After a strip, this latch holds the two halves of a wire stripper apart until the jaws have opened. Use its own 3 mm pin as datum, with x along the tool toward the handles and y away from the other half.

The tool's pivot lies at x 18.6, y −3.5. The other half carries a hardened 3 mm catch pin, which lies at x −2, y −7 while the tool is shut, comes to rest at x 0.1, y −13.2 and pushes toward the latch's pin with 130 N, 166 N at most. It must rest there without turning the latch, even when greased.

To release, a handle pushes the latch toward −x, about 20 mm from its pin on the +y side, and the latch turns until the catch pin slips past. A light spring turns the latch back. There is room for a thickness of 2 mm. We need 50,000 a year.

The load must hold without help from friction. So the step that the catch pin rests on is an arc about the latch's own pin, of radius 13.2 − 1.5 = 11.7 mm. Every push then points at the latch's pin and has no lever to turn it.

Beyond the step a finger reaches outward. On the other side of the pin a tail runs out to about 20 mm for the handle to strike, which gives the release a long lever.

The latch works as a short strut. In 1.5 mm strip, 166 N bears on the pin with only 37 MPa, so the rubbing edges decide the material: 16MnCr5, stamped, case-hardened to 55 HRC and tumbled. The nose has a 0.8 mm radius, so the catch pin meets no sharp corner as it slips off.

The part in FreeCAD (millimetres):

```python
"""Latch, drawn about its own pin as it lies while the tool is shut.

To take the catch pin on its step it turns 10.5 degrees clockwise from here.
LATCH_AT and CATCH_AT are the two pins' places from the tool's pivot, with the tool shut.
"""

import math
import FreeCAD as App
import Part
from FreeCAD import Vector

LATCH_AT = (-18.6, 3.5)
CATCH_AT = (-20.6, -3.5)
PIN_D = 3
LATCH_T = 1.5
LATCH_HOLE = 3.2
LATCH_R = 0.8
LATCH_HOLD = 18


def turn(x, y, angle):
    a = math.radians(angle)
    return x * math.cos(a) - y * math.sin(a), x * math.sin(a) + y * math.cos(a)


STEP_R, STEP_NOSE, STEP_ARC = math.dist(turn(*CATCH_AT, LATCH_HOLD), LATCH_AT) - PIN_D / 2, -0.5, 8
STEP = [turn(0, -STEP_R / math.cos(math.radians(STEP_ARC / 2)), STEP_NOSE + i * STEP_ARC) for i in range(3)]
LATCH = [(-3.5, -0.5, 6), (-0.6, -5.5, 3), *((x, y, r) for (x, y), r in zip(STEP, (LATCH_R, STEP_R, LATCH_R))), (5.9, -15.1, LATCH_R), (7.6, -13.15, LATCH_R),
         (3.3, -4, 10), (3.3, 4, 10), (1, 20.2, LATCH_R), (-1.7, 18.7, LATCH_R)]


def outline(corners):
    points = [Vector(x, y, 0) for x, y, radius in corners]
    arcs = []
    for i, corner in enumerate(points):
        radius = corners[i][2]
        back = (points[i - 1] - corner).normalize()
        ahead = (points[(i + 1) % len(points)] - corner).normalize()
        half = back.getAngle(ahead) / 2
        reach = radius / math.tan(half)
        middle = corner + (back + ahead).normalize() * (radius / math.sin(half) - radius)
        arcs.append((corner + back * reach, middle, corner + ahead * reach))
    edges = []
    for i, (start, middle, end) in enumerate(arcs):
        edges.append(Part.Arc(start, middle, end).toShape())
        edges.append(Part.LineSegment(end, arcs[(i + 1) % len(arcs)][0]).toShape())
    return Part.Face(Part.Wire(edges))


latch = outline(LATCH).extrude(Vector(0, 0, LATCH_T))
result = latch.cut(Part.makeCylinder(LATCH_HOLE / 2, LATCH_T + 2, Vector(0, 0, -1)))
Part.show(result)
```
